- Runs ahead of a rodless piston's web, in a 7 mm slot, and parts the two bands that close the slot.
- Datum: bore axis for heights, the slide's middle for x.
- The web is 4 mm thick and ends at x = 44. Behind that, the piston's tunnel for the lower band has its roof at height 17.5 mm.
- Lower band, soft: a groove 4.8 mm wide between two ribs, its floor at 21.2 mm. It must be 6.5 mm lower at the web. Snapping back through the slot, the ribs close to 3.8 mm apart.
- Upper band, 0.2 mm spring steel: underside at 27.3 mm, 5.4 mm higher at the web.
- Both must be back in place by x = 84.
- Pads on the web's sides reach x = 60. Their 2.6 mm pegs pass at x = 48 and 56, height 25.5 mm.
- Up to 2 m/s, both directions, greased.
- Each piston has one at either end: 10,000 a year.

This is a wedge whose edges are the two bands' curves. The lower edge follows R50, with 0.4 mm to the groove's floor, and the upper edge R80, with 0.1 mm to the strip. Neither band is kinked.

It is 4 mm thick like the web, so the pads lie flat across the joint, and it fits the 4.8 mm groove. Where the ribs snap back they leave only 3.8 mm, so the last 6 mm of the nose is 2 mm thick. The nose ends at x = 70 with R2 corners. Beyond it a rib on the piston's end cap lifts the lower band back into the slot, and a sprung wiper presses the strip down.

The bands push the wedge up and down, so two things hold it. Holes of 2.5 mm grip the pegs at x = 48 and 56, and a tail 8 mm long bears under the tunnel's roof.

Acetal slides on steel and on the soft band without cutting either. The part is flat, so it is injection-moulded in a simple mould parted at mid-thickness.

CAD program (build123d, mm):

```python
"""Band diverter. A wedge ahead of the web: it runs between the sealing band's ribs, presses it down out of its seat, and lifts the cover strip.
z = 0 is the barrel's underside, 36.5 below the bore axis; x = 0 is the slide's middle."""

from build123d import *

STROKE = 600
LENGTH = 900
AXIS_Z = 36.5  # the bore axis, above the barrel's underside
CAP_L = 31
BARREL_H = 64
STRIP_T = 0.2
BED_Z = BARREL_H - STRIP_T
SPIGOT_L = 20
DISC_PROUD = 2
BAND_GROOVE_Z = 57.7
BAND_DIP, BAND_CORNERS, BAND_R = 6.5, (52, 74), 50  # the sealing band's way under the web
STRIP_RISE, STRIP_CORNERS, STRIP_R = 5.4, (52, 73), 80  # the cover strip's way over the web
GUIDE_PLAY = 0.1
PISTON_END = (LENGTH - STROKE) / 2 - CAP_L - SPIGOT_L - DISC_PROUD
WEB_T = 4
WEB_END = 44
BAND_TUNNEL_Z = (48.2, 54)
RIDGE_TOP = 94.3
PAD_END = 60
PEG_Z = 62
PEG_HOLE = 2.5
PEG_X = (-56, -15, 30, 48)
DIVERTER_END, DIVERTER_TAIL = 70, 8  # its tail bears under the web
DIVERTER_NOSE_T, DIVERTER_NOSE_L = 2, 6  # thin where the band's ribs close to pass the slot's throat


def area(y, z, radius=0):
    """A rectangle from y[0] to y[1] and z[0] to z[1]."""
    with BuildSketch() as sketch:
        with Locations((sum(y) / 2, sum(z) / 2)):
            RectangleRounded(y[1] - y[0], z[1] - z[0], radius) if radius else Rectangle(y[1] - y[0], z[1] - z[0])
    return sketch.sketch


def band_way(z, step, corners, radius, ends):
    """The line in x and z along which a band runs: at z in the barrel, at z + step where it passes the web."""
    inner, outer = corners
    with BuildLine() as way:
        FilletPolyline((ends[0], z), (-outer, z), (-inner, z + step), (inner, z + step), (outer, z), (ends[1], z), radius=radius)
    return way.wire()


def band_room(z, step, corners, radius, below):
    """All that lies above or below a band's way, seen from the side."""
    reach = PISTON_END + 10
    with BuildSketch() as room:
        with BuildLine():
            add(band_way(z, step, corners, radius, (-reach, reach)))
            far = z - 40 if below else z + 40
            Polyline((-reach, z), (-reach, far), (reach, far), (reach, z))
        make_face()
    return room.sketch


over = band_room(BED_Z - GUIDE_PLAY, STRIP_RISE, STRIP_CORNERS, STRIP_R, below=False)
under = band_room(BAND_GROOVE_Z + 4 * GUIDE_PLAY, -BAND_DIP, BAND_CORNERS, BAND_R, below=True)
with BuildPart() as diverter:
    with BuildSketch(Plane.XZ) as wedge:
        add(area((WEB_END, DIVERTER_END), (AXIS_Z, RIDGE_TOP)))
        add(area((WEB_END - DIVERTER_TAIL, WEB_END), (AXIS_Z, BAND_TUNNEL_Z[1] - GUIDE_PLAY)))
        add(over, mode=Mode.SUBTRACT)
        add(under, mode=Mode.SUBTRACT)
        fillet(wedge.vertices().group_by(Axis.X)[-1], 2)
        with Locations(*[(abs(x), PEG_Z) for x in PEG_X if abs(x) > WEB_END]):
            Circle(PEG_HOLE / 2, mode=Mode.SUBTRACT)
    extrude(amount=WEB_T / 2, both=True)
    with BuildSketch():
        flank = [(PAD_END, WEB_T / 2), (DIVERTER_END - DIVERTER_NOSE_L, DIVERTER_NOSE_T / 2), (DIVERTER_END + 1, DIVERTER_NOSE_T / 2), (DIVERTER_END + 1, WEB_T / 2)]
        Polygon(*flank, align=None)
        mirror(about=Plane.XZ)
    extrude(amount=RIDGE_TOP, mode=Mode.SUBTRACT)

result = diverter.part
```
